Each rear wheel of a toy buggy hangs in a fork that a child can swing outward by a quarter turn. Take as datum the upright pivot axis at the height of the wheel's centre. The wheel, 60 mm across and 30 mm wide, with hubs 32.2 mm over their ends, sits 42 mm behind and turns on a 4 mm steel pin, 46 mm long under a 6 x 1.2 mm head and knurled over the last 7 mm. The fork turns between two ears whose faces lie 5.2 mm above and 7.2 mm below the datum, with 5.3 mm sockets 4.1 mm deep. Two 45 degree stop blocks, one inboard to the rear and one outboard to the front, stand in a recess of the upper ear, 3.8 mm deep, outside a boss 8.4 mm across. A sprung nose presses up from the lower ear, 7 mm from the pivot toward the car's middle. The wheel pushes up with 22 N. A mudguard and the look of sprung suspension are wanted. There are two per car, left and right, 200,000 a year.

I make yoke, arms and mudguard one ABS moulding, parted sideways with three slides. One tool should serve left and right, so the pins and stop dogs are symmetrical, and the underside has three notches, of which each side uses two.

The yoke is 12 mm high, which leaves 0.4 mm of float between the ears. Pins above and below it share the wheel's moment: 22 x 42/15.8 = 58 N each. The arms are 7.6 mm tubes, cored from the front. Even if the tubes carried the load alone, 11 N on 31 mm would give about 9 MPa.

The steel pin passes loosely through one arm, where its head sinks in flush, and its knurl bites into a 3.95 mm hole over about 7 mm in the other. The straight-ahead notches lie 0.25 mm past the stop, so the nose holds the fork against it without play. The damper struts are ornament. Three louvres in the mudguard draw upward.

The model, in CadQuery:

```python
"""Fork. Yoke, arms and mudguard in one moulding. The same fork serves both sides."""

import cadquery as cq
from math import cos, radians, sin, tan

DRAFT = 1
TIGHT = 0.05  # on the axle's plain diameter; its rolled knurl stands about 0.2 more and bites in
WHEEL_R = 30
HEAD_D, HEAD_H = 6, 1.2
AXLE_D = 4
SEAM = 29
AXLE_Z = WHEEL_R - SEAM
WALL = 2
PIVOT_D = 5
PIVOT_L = 4
EAR, EAR_Z = 10, 6.2
DETENT = 0.6
DETENT_FLANK = 55
NOSE_TIP, BIAS = 0.4, 0.25  # the notches for running straight lie past the stop, so the nose presses the fork against it
TRAIL, SWING = 42, 90
STOP_IN, STOP_OUT, STOP_H, STOP_ARC = 4.5, 7.2, 3.2, (180 - SWING) / 2  # two dogs between two blocks
YOKE_H, YOKE_BACK, YOKE_ANGLE = 12, 10.5, 40
YOKE_Z = EAR_Z - YOKE_H / 2 - AXLE_Z  # the yoke bears on the upper ear; its end float lies below
FORK_IN, FORK_OUT = 16.3, 23.7
TUBE_D, TUBE_Y, TUBE_X, TUBE_BORE = 7.6, 19.7, 7, 4.2
STRUT_D, STRUT_Z = 5, 11
GUARD_R, GUARD_TOP, GUARD_SIDE, GUARD_ARC, GUARD_PLAN_R, GUARD_LAND = 37.5, 12.8, 19, 154, 24, 16
LOUVRES, LOUVRE_X, LOUVRE_PITCH, LOUVRE_W, LOUVRE_L = 3, TRAIL - 15, 4, 2, 21
VENT = [(2.5, 24.5), (11.5, 25.5), (11.5, 22.5), (7, 17.8), (2.5, 17.8)]


def both_sides(points):
    """An outline from its half on the side of +y."""
    return [(x, -y) for x, y in points if y] + [(x, y) for x, y in points if y][::-1]


def sector(inner, outer):
    """The plan of a dog or a block that stops a fork."""
    return both_sides([(r, r * tan(radians(STOP_ARC / 2))) for r in (inner, outer)])


def rod(d, z, start, end):
    """A rod along the fork's arm: round outside, flat toward the wheel."""
    front = cq.Plane(origin=(start + 0.2, TUBE_Y, 0), normal=(1, -tan(radians(DRAFT)), 0))
    return (
        cq.Workplane("YZ", origin=(start, TUBE_Y, z))
        .moveTo(0, -d / 2)
        .threePointArc((d / 2, 0), (0, d / 2))
        .lineTo(-5, d / 2 + 0.1)
        .lineTo(-5, -d / 2 - 0.1)
        .close()
        .extrude(end - start)
        .intersect(cq.Workplane(front).rect(100, 100).extrude(100))
    )


def fork_arm():
    """One side of the fork: the axle plate, the tube, the mock damper, and the stay up to the mudguard."""
    inside = cq.Plane(origin=(TRAIL, FORK_IN - 1, 0), xDir=(1, 0, 0), normal=(0, -1, 0))
    depth = FORK_OUT - FORK_IN + 1
    nose = [(5.5 * cos(radians(a)), 5.5 * sin(radians(a))) for a in (-130, -45, 40)]
    outline = (
        cq.Workplane(inside)
        .moveTo(*nose[0])
        .threePointArc(nose[1], nose[2])
        .lineTo(-6, 12.5)
        .lineTo(-19, 10.5)
        .lineTo(-11, 4.5)
        .lineTo(-11, 2)
        .close()
        .val()
    )
    # lofted, so that the drafted plate keeps its inner corners sharp
    outer = outline.offset2D(-depth * tan(radians(DRAFT)), "intersection")[0].moved(cq.Location((0, depth, 0)))
    plate = cq.Workplane(obj=cq.Solid.makeLoft([outline, outer]))
    stay = (
        cq.Workplane(inside)
        .polyline([(-6.5, STRUT_Z), (-18, 25), (-28, 16), (-27.5, 13), (-21, STRUT_Z)])
        .close()
        .extrude(FORK_IN - 1 - GUARD_SIDE)
    )
    rib = (
        cq.Workplane(inside)
        .polyline([(-4.8, STRUT_Z), (-17, 24.8), (-18.6, 23.4), (-7.6, STRUT_Z)])
        .close()
        .extrude(FORK_IN - 2.2 - GUARD_SIDE, taper=DRAFT)
    )
    return (
        plate.union(stay)
        .union(rib)
        .union(rod(TUBE_D, 0, TUBE_X, TRAIL - 2))
        .union(rod(STRUT_D, STRUT_Z, TRAIL - 22, TRAIL - 7))
        .cut(plate_core())
    )


def plate_core():
    """A groove that cores out the back of the axle plate."""
    return (
        cq.Workplane("YZ", origin=(2 * TRAIL, FORK_IN, 6.6))
        .rect(10.4, 5.6)
        .extrude(-TRAIL - 19.5, taper=DRAFT / 2)
    )


def yoke_core():
    """The hollow of the yoke, open toward the wheel."""
    return (
        cq.Workplane("YZ", origin=(-6, 0, YOKE_Z))
        .rect(9, YOKE_H - 4.8)
        .workplane(offset=YOKE_BACK + 6)
        .rect(2 * FORK_IN - 1, YOKE_H - 4.4)
        .loft()
    )


def wheel_room():
    """The space between the fork's arms and under its mudguard; it widens toward the rear."""
    r, top = GUARD_R - WALL, GUARD_TOP - 0.6
    under_guard = (
        cq.Workplane("XY", origin=(TRAIL, 0, 0))
        .polyline([(0, -top - 7), (r - 3.8, -top - 7), (r, -top), (r + 0.3, 0), (r, top), (r - 3.8, top + 7), (0, top + 7)])
        .close()
        .revolve(360, (0, 0, 0), (0, 1, 0))
    )
    return (
        cq.Workplane("XY")
        .polyline(both_sides([(YOKE_BACK, FORK_IN - 0.1), (2 * TRAIL, FORK_IN + 0.6)]))
        .close()
        .extrude(GUARD_R, both=True)
        .intersect(under_guard)
    )


middle = YOKE_Z
tangent = (-EAR * sin(radians(YOKE_ANGLE)), EAR * cos(radians(YOKE_ANGLE)))
shoulder = tangent[0] + (TUBE_Y - tangent[1]) / tan(radians(YOKE_ANGLE))
slope = tan(radians(DETENT_FLANK))
deep = DETENT + (NOSE_TIP / 2 + BIAS) * slope + 0.1

guard = (
    cq.Workplane("XY", origin=(TRAIL, 0, 0))
    .moveTo(GUARD_R, -GUARD_TOP)
    .threePointArc((GUARD_R + 0.4, 0), (GUARD_R, GUARD_TOP))
    .lineTo(GUARD_R - 3, GUARD_SIDE)
    .lineTo(WHEEL_R - 0.5, GUARD_SIDE)
    .lineTo(WHEEL_R - 0.5, -GUARD_SIDE)
    .lineTo(GUARD_R - 3, -GUARD_SIDE)
    .close()
    .revolve(GUARD_ARC, (0, 0, 0), (0, -1, 0))
)
guard = guard.intersect(
    cq.Workplane("XY", origin=(LOUVRE_X - GUARD_PLAN_R / 2, 0, 0)).circle(GUARD_PLAN_R).extrude(2 * GUARD_R)
)
guard = guard.cut(  # blunts the lower edge
    cq.Workplane("XY", origin=(YOKE_BACK - 3, 0, GUARD_LAND - 3)).box(3, 2 * FORK_IN - 0.2, 3, centered=(False, True, False))
)
guard = guard.cut(
    cq.Workplane("XY", origin=(LOUVRE_X, 0, WHEEL_R - 5))
    .rarray(LOUVRE_PITCH, 1, LOUVRES, 1)
    .box(LOUVRE_W, LOUVRE_L, GUARD_R, centered=(True, True, False))
)
louvres_half = LOUVRES * LOUVRE_PITCH / 2
guard = guard.edges(
    cq.selectors.BoxSelector((LOUVRE_X - louvres_half, -1, WHEEL_R), (LOUVRE_X + louvres_half, 1, GUARD_R + 1))
).fillet(0.4)  # the louvres' outer edges
vents = (
    cq.Workplane("YZ")
    .polyline(VENT)
    .close()
    .extrude(TRAIL / 2)
    .mirror("XZ", union=True)
    .cut(cq.Workplane("XZ", origin=(TRAIL, 0, 0)).circle(GUARD_R - 0.6).extrude(TRAIL / 2, both=True))
)
guard = guard.cut(vents)

yoke = (
    cq.Workplane("XY", origin=(0, 0, middle))
    .moveTo(*tangent)
    .threePointArc((-EAR, 0), (tangent[0], -tangent[1]))
    .lineTo(shoulder, -TUBE_Y)
    .lineTo(YOKE_BACK + 2.5, -TUBE_Y)
    .lineTo(YOKE_BACK + 2.5, TUBE_Y)
    .lineTo(shoulder, TUBE_Y)
    .close()
    .extrude(YOKE_H, both=True)
)
yoke = yoke.intersect(
    cq.Workplane("YZ", origin=(0, 0, middle))
    .polyline(both_sides([(-FORK_OUT, YOKE_H / 2 - 0.3), (0, YOKE_H / 2), (FORK_OUT, YOKE_H / 2 - 0.3)]))
    .close()
    .extrude(TRAIL, both=True)
)
yoke = yoke.cut(cq.Workplane("XY", origin=(-EAR, 0, middle)).box(3, 2.6, 8))
notch = (  # detent notches
    cq.Workplane("YZ", origin=(-EAR - 5, 0, middle - YOKE_H / 2))
    .polyline([(0, deep), (-deep / slope, 0), (0, -deep), (deep / slope, 0)])
    .close()
    .extrude(EAR + 0.4, taper=DRAFT / 2)
)
yoke = yoke.cut(notch.translate((0, 0, -BIAS * slope)))
for a in (-SWING, SWING):
    yoke = yoke.cut(notch.rotate((0, 0, 0), (0, 0, 1), a).translate((BIAS, 0, 0)))
for way in (1, -1):  # pivot pins
    yoke = yoke.union(
        cq.Workplane("XY", origin=(0, 0, middle + way * (YOKE_H / 2 - 1)))
        .circle(PIVOT_D / 2)
        .extrude(way * (PIVOT_L + 0.8))
    )
dogs = (  # stop dogs
    cq.Workplane("XY", origin=(0, 0, middle + YOKE_H / 2 - 1))
    .polyline(sector(STOP_IN, STOP_OUT))
    .close()
    .extrude(STOP_H + 1)
    .mirror("YZ", union=True)
)
yoke = yoke.union(dogs)

arm = fork_arm()
fork = yoke.union(guard).union(arm).union(arm.mirror("XZ"))
fork = fork.cut(wheel_room()).cut(yoke_core())
for y in (-TUBE_Y, TUBE_Y):
    fork = fork.cut(
        cq.Solid.makeCone(TUBE_BORE / 2 + 0.1, TUBE_BORE / 2 - 0.3, TRAIL - 3.5, cq.Vector(0, y, 0), cq.Vector(1, 0, 0))
    )
along = cq.Vector(0, 1, 0)
fork = fork.cut(cq.Solid.makeCone(AXLE_D / 2, AXLE_D / 2 + 0.22, FORK_OUT, cq.Vector(TRAIL, 0, 0), along))
fork = fork.cut(cq.Solid.makeCylinder((AXLE_D - TIGHT) / 2, FORK_OUT, cq.Vector(TRAIL, -FORK_OUT, 0), along))
fork = fork.cut(
    cq.Solid.makeCone(HEAD_D / 2 + 0.15, HEAD_D / 2 + 0.25, HEAD_H, cq.Vector(TRAIL, FORK_OUT - HEAD_H, 0), along)
)

result = fork
```
